A card mechanism needs a support across the front of its base plate for a position sensor and a radio aerial. Five are needed a year, for dry indoor use.

Datum: the middle base thread, seen from the sensor side; x to the right, heights above the base plate.

- Base: M3 threads at x -62, 0 and 62, lying 11 mm beyond the sensor's mounting face.
- Slotted sensor: lower ear on an M2.5 screw at x 21, height 20.5. It is set by shifting it on the screw.
- Sensor guard: M2 screws at x 21, heights 4.5 and 11.5.
- Aerial, on the side away from the sensor: two clips with M2 screws at x -54 and 72.5, height 13.5.
- Small plate, same side as the aerial: M2 threads at x 45 and 56, height 16.5.
- A plug passes over the support; its lower edge is at height 26.
- Load: under 20 g in all.

Everything here hangs on one upright wall above a row of base screws, so a length of stock angle does the job with no bending or joining. I take 25 x 15 x 2 mm in 6063 and saw it to 155 mm, which reaches past the outermost clip at x 72.5. At 25 mm high it stays 1 mm below the plug.

The foot has three 3.4 mm clearance holes. The upright is tapped for the sensor, the guard and the clips, so no loose nuts are needed behind it. At 2 mm thick it gives five turns of M2 and four of M2.5, enough for parts of a few grams. The small plate has its own threads, so the bar gets 2.4 mm clearance holes there. The holes do not set the sensor's place: its 3.3 mm ear hole lets it shift 0.4 mm each way on the M2.5 screw. So five bars a year need no jig, and I drill them on a mill by its readout, to 0.1 mm.

The model, in build123d:

```python
"""Front bar.

Seen from the sensor side, the origin is the left end of the heel's lower edge; the middle base hole lies at x 77.5, y 11.
The x places listed below count leftward from the right end, and the heights from 6 mm under the bar.
"""

from build123d import *

CLEARANCE = {2: 2.4, 2.5: 2.9, 3: 3.4, 4: 4.5}
FOOT_H = 2
BASE_T = 4
DECK_Z = FOOT_H + BASE_T
ANGLE_T = 2
BAR_L, BAR_FOOT, BAR_H = 155, 15, 25
BAR_SCREWS = [(BAR_L / 2 + dx, 4) for dx in (-62, 0, 62)]
PATCH_SPAN = 11
PATCH_Z = 22.5
AERIAL_Z = 12.5
CLIP_X = (5, 131.5)
CLIP_RISE = 7
FLOOR_Z = 49
LEDGE_H = 10
FLAG_T = 2
FLAG_UNDER = -LEDGE_H - 2 * FLAG_T
RAIL_X = 27
FORK_SPAN = 19
HOME_X, HOME_Z = 56.5, FLOOR_Z + FLAG_UNDER + FLAG_T / 2
CRADLE_Z = 6.5
CRADLE_HOLES = [(0, 4), (0, 11)]
FRONT = Rot(90, 0, 0)
HANGING = (Align.CENTER, Align.CENTER, Align.MAX)


def cut_hole(d, depth):
    """A plain hole down from each current location."""
    Cylinder(d / 2, depth, align=HANGING, mode=Mode.SUBTRACT)


def angle_section(foot, height, wall=ANGLE_T):
    """Stock angle, its heel at the origin, seen along x."""
    with BuildSketch(Plane.YZ, mode=Mode.PRIVATE) as section:
        Polygon((0, 0), (foot, 0), (foot, wall), (wall, wall), (wall, height), (0, height), align=None)
    return section.sketch


PATCH_SCREWS = [(RAIL_X + s * PATCH_SPAN / 2, PATCH_Z) for s in (-1, 1)]
CRADLE_SCREWS = [(HOME_X + u, CRADLE_Z + v) for u, v in CRADLE_HOLES]
HOME_SCREW = (HOME_X, HOME_Z - FORK_SPAN / 2)
BAR_THREADS = [*CRADLE_SCREWS, *[(x, AERIAL_Z + CLIP_RISE) for x in CLIP_X]]

with BuildPart() as part:
    extrude(angle_section(BAR_FOOT, BAR_H), amount=BAR_L, dir=(1, 0, 0))
    with Locations(*[(BAR_L - x, BAR_FOOT - y, ANGLE_T) for x, y in BAR_SCREWS]):
        cut_hole(CLEARANCE[3], ANGLE_T)
    for d, holes in ((CLEARANCE[2], PATCH_SCREWS), (2, BAR_THREADS), (2.5, [HOME_SCREW])):
        with Locations(*[Pos(BAR_L - x, 0, z - DECK_Z) * FRONT for x, z in holes]):
            cut_hole(d, ANGLE_T)

result = part.part
```
